The front of a self-driving floor scrubber needs a fender that meets obstacles before the body does and carries the strip that senses them.

Measured back from the machine's front plane (x), from its centreline (y) and from the floor (z):

- The body behind starts at x = 21, is 298 mm wide there, and widens at about 45 degrees to y = 305 each side.
- Side rails continue the fender from x = 219, with their outer faces at y = 320.
- A flat 3 mm shelf, cut to the fender's inside and welded to it, carries it; its top is at z = 135.
- The sensing strip, 28 mm high, runs round the outside from z = 30. Its 3 mm lead goes inward on the left at x = 183, z = 54.
- Bristle strips inside take four M3 screws at z = 42: one in each slanting corner, one each side at x = 195.
- Push: 600 N at z = 44.

300 a year.

One strip of 3.04 mm S235 does the job: laser cut flat with all its holes, then bent at four corners on a press brake with radius punches. It stands from z = 30 to z = 135, so it backs the sensing strip at the bottom and reaches the shelf at the top.

In plan it has a flat front at x = 2, corners at 45 degrees and short sides that end at x = 217, 2 mm before the rails. Outside radii of 29 and 43 mm let the rubber strip follow without kinks.

The push acts 88 mm below the shelf. Spread over the 334 mm front it gives 53 N m on 334 x 3.04² / 6 = 514 mm³, about 103 MPa. A narrow post loads it more locally and may dent it, which I accept in a part meant for knocks.

The M3 holes are tapped in the sheet, six turns deep, so no nuts are needed. A 5.5 mm hole passes the lead.

The model, in build123d:

```python
"""Bumper bow."""

import math
from build123d import *

SIDES = (-1, 1)  # left, right
DOWN = (Align.CENTER, Align.CENTER, Align.MAX)
CUT = Mode.SUBTRACT
PLATE = 6.35
SHEET = 3.04
THIN = 2.28
BEND_R = {PLATE: 6.5, SHEET: 3.5, THIN: 2.5}
CLEAR = {3: 3.4, 4: 4.5, 5: 5.5, 6: 6.6, 8: 9}
BUMPER_X, BUMPER_NOSE_Y, BUMPER_Y, BUMPER_Z, BUMPER_R = 2, 167, 320, (30, 135), (26, 40)
BUMPER_JOINT = 218
EDGE = (9, 28)
SKIRT_T = 7
SKIRT_SCREW_X = (195, 244, 360)
SKIRT_SCREW_Z = 42
BOW_HANGER_X = 190


def seat(point, outward):
    """The place of a screw: where its head bears, and the way that it comes out."""
    return Plane(point, z_dir=outward).location


def lifted(places, by):
    return [place * Pos(0, 0, by) for place in places]


ABOVE = (0, 0, 1)
BUMPER_CORNER_X = BUMPER_X + BUMPER_Y - BUMPER_NOSE_Y
HANGERS = [Pos(x, s * y, BUMPER_Z[1] - SHEET) * Rot(0, 0, s * turn) for s in SIDES
           for x, y, turn in (((BUMPER_X + BUMPER_CORNER_X) / 2, (BUMPER_NOSE_Y + BUMPER_Y) / 2, 135), (BOW_HANGER_X, BUMPER_Y, 90))]
EDGE_LEADS = [seat((x, s * BUMPER_Y, BUMPER_Z[0] + EDGE[1] - 4), (0, s, 0)) for x, s in ((BUMPER_JOINT - 35, -1), (BUMPER_JOINT + 17, -1), (BUMPER_JOINT + 17, 1))]
SKIRT_SCREWS = [p * Pos(-SHEET - SKIRT_T, 0, SKIRT_SCREW_Z - p.position.Z) * Rot(0, -90, 0)
                for p in (*HANGERS[::2], *(Pos(x, s * BUMPER_Y) * Rot(0, 0, s * 90) for run in (SKIRT_SCREW_X[:1], SKIRT_SCREW_X[1:]) for s in SIDES for x in run))]  # four in the bow, two in each rail


def outline(plane, corners):
    """A polygon on a plane; a corner with a third number is rounded to that radius."""
    with BuildSketch() as sketch:
        points = [c[:2] for c in corners]
        area = sum(a[0] * b[1] - a[1] * b[0] for a, b in zip(points, points[1:] + points[:1]))
        Polygon(*(points if area > 0 else points[::-1]), align=None)
        for x, y, *radius in corners:
            if radius and radius[0]:
                fillet(sketch.vertices().sort_by_distance((x, y, 0))[0], radius[0])
    return plane * sketch.sketch


def mirrored(half, axis=0):
    """The corners of one half, and their mirror images in the first or second coordinate."""
    return [*half, *(tuple(-v if k == axis else v for k, v in enumerate(c)) for c in half[::-1])]


def beside(line, by):
    """A polyline moved to its left; each corner also says which way it turns (1 is to the left)."""
    ways = [(Vector(*b[:2]) - Vector(*a[:2])).normalized() for a, b in zip(line, line[1:])]
    moved = []
    for point, u, v in zip(line, ways[:1] + ways, ways + ways[-1:]):
        step = Vector(-u.Y - v.Y, u.X + v.X) * (by / (1 + u.dot(v)))
        moved.append((point[0] + step.X, point[1] + step.Y, round(math.copysign(1, u.cross(v).Z)) if u.dot(v) < 0.9999 else 0))
    return moved


def strip(plane, line, thickness, radius=None):
    """The section of a bent sheet that lies to the left of a line. A corner's third number is the radius on the line itself."""
    far = beside(line, thickness)
    radii = [c[2] if len(c) > 2 else (radius or BEND_R.get(thickness, 0)) + thickness * (f[2] > 0) for c, f in zip(line, far)]
    near = [(*c[:2], r * abs(f[2])) for c, f, r in zip(line, far, radii)]
    return outline(plane, near + [(*f[:2], (r - thickness * f[2]) * abs(f[2])) for f, r in zip(far, radii)][::-1])


def drill(places, diameter, depth=12, start=1):
    """Holes under the places, begun a little outside."""
    with Locations(*lifted(places, start)):
        Cylinder(diameter / 2, depth + start, align=DOWN, mode=CUT)


def bumper_line(inset=0, end=BUMPER_JOINT - 1):
    """The bumper's face in plan, from the right round to the left."""
    line = mirrored([(end, BUMPER_Y, 0), (BUMPER_CORNER_X, BUMPER_Y, BUMPER_R[1]), (BUMPER_X, BUMPER_NOSE_Y, BUMPER_R[0])], 1)
    return [(x, y, c[2] + SHEET - inset) for (x, y, _), c in zip(beside(line, inset), line)]


with BuildPart() as bow:
    extrude(strip(Plane.XY.offset(BUMPER_Z[0]), bumper_line(), SHEET), BUMPER_Z[1] - BUMPER_Z[0], dir=ABOVE)
    drill(SKIRT_SCREWS[:4], 3)
    drill(EDGE_LEADS[:1], CLEAR[5])

result = bow.part
```
